Each end of a router's cross beam, a steel box section 150 mm deep and 250 mm high, has to be closed and must also anchor a pleated bellows. Measured from the beam's centre, the bellows covers the front and top: its front is 170 mm forward, its top 218 mm up and its lower edge 141 mm down. Its 2 mm end frame is held by two M4 screws, 232 mm up, at 75 mm forward and 5 mm back, and hooks over an M4 stud 141.5 mm forward and 117 mm down. The bellows weighs 0.9 kg and tugs at every stroke. A sheet cover encloses the end, with its inside 178 mm forward, 98 mm back and 243 mm up. 400 a year.

One plate does both jobs: it caps the tube and spreads forward and upward to back the bellows' frame. The load is slight, so the threads set the thickness. At 6 mm an M4 screw has one and a half diameters of thread, with no nut to hold inside the cover.

The outline is 253 x 359 mm. It follows the bellows at front, top and bottom, and stands 8 mm behind the tube, which leaves a ledge for the weld.

The two upper screws sit above the cloth, so the plate grows two ears 16 mm wide there. They end 240 mm up, 3 mm under the cover. Ears keep the rest of the top edge level with the bellows.

I laser-cut it from S235, weld it to the beam and tap the three M4 holes afterwards.

The part in build123d (millimetres):

```python
"""Beam end plate. Closes the beam and anchors the bellows; x runs backward, y up."""

from build123d import *

BEAM_W = 150
BEAM_Y = 1460
BEAM_Z = 1120
END_PLATE_T = 6
BELLOWS_Y = 1290
BELLOWS_LOW = 979
BELLOWS_TOP = 1338
FRAME_SCREWS, FRAME_EAR = [(1385, 1352), (1465, 1352)], 16  # in ears above the cloth
FRAME_STUD = (1318.5, 1003)
EAST, WEST, BACK, FRONT, UP, DOWN = (Vector(v) for v in ((1, 0, 0), (-1, 0, 0), (0, 1, 0), (0, -1, 0), (0, 0, 1), (0, 0, -1)))


def rod(points, way, d, length, mode=Mode.ADD):
    """Cylinders that start at the points and run along way."""
    with Locations(*[Plane(p, z_dir=way).location for p in points]):
        Cylinder(d / 2, length, align=(Align.CENTER, Align.CENTER, Align.MIN), mode=mode)


def drill(points, way, d, depth):
    rod(points, way, d, depth, Mode.SUBTRACT)


def prism(plane, corners, amount, mode=Mode.ADD, r=0):
    """A polygon on the plane, its corners rounded by r, extruded."""
    with BuildSketch(plane) as outline:
        with BuildLine():
            FilletPolyline(*corners, radius=r, close=True) if r else Polyline(*corners, close=True)
        make_face()
    extrude(outline.sketch, amount, dir=plane.z_dir, mode=mode)


def oblong(x, y):
    return [(x[0], y[0]), (x[1], y[0]), (x[1], y[1]), (x[0], y[1])]


with BuildPart() as plate:
    outline = oblong((BELLOWS_Y - BEAM_Y, BEAM_W / 2 + 8), (BELLOWS_LOW - BEAM_Z, BELLOWS_TOP - BEAM_Z))
    prism(Plane.XY.offset(-END_PLATE_T / 2), outline, END_PLATE_T, r=4)
    with BuildSketch():
        for y, z in FRAME_SCREWS:
            SlotCenterPoint((y - BEAM_Y, z - BEAM_Z - FRAME_EAR / 2), (y - BEAM_Y, z - BEAM_Z), FRAME_EAR)
    extrude(amount=END_PLATE_T / 2, both=True)
    drill([(y - BEAM_Y, z - BEAM_Z, END_PLATE_T / 2) for y, z in FRAME_SCREWS + [FRAME_STUD]], DOWN, 4, END_PLATE_T)

result = plate.part
```
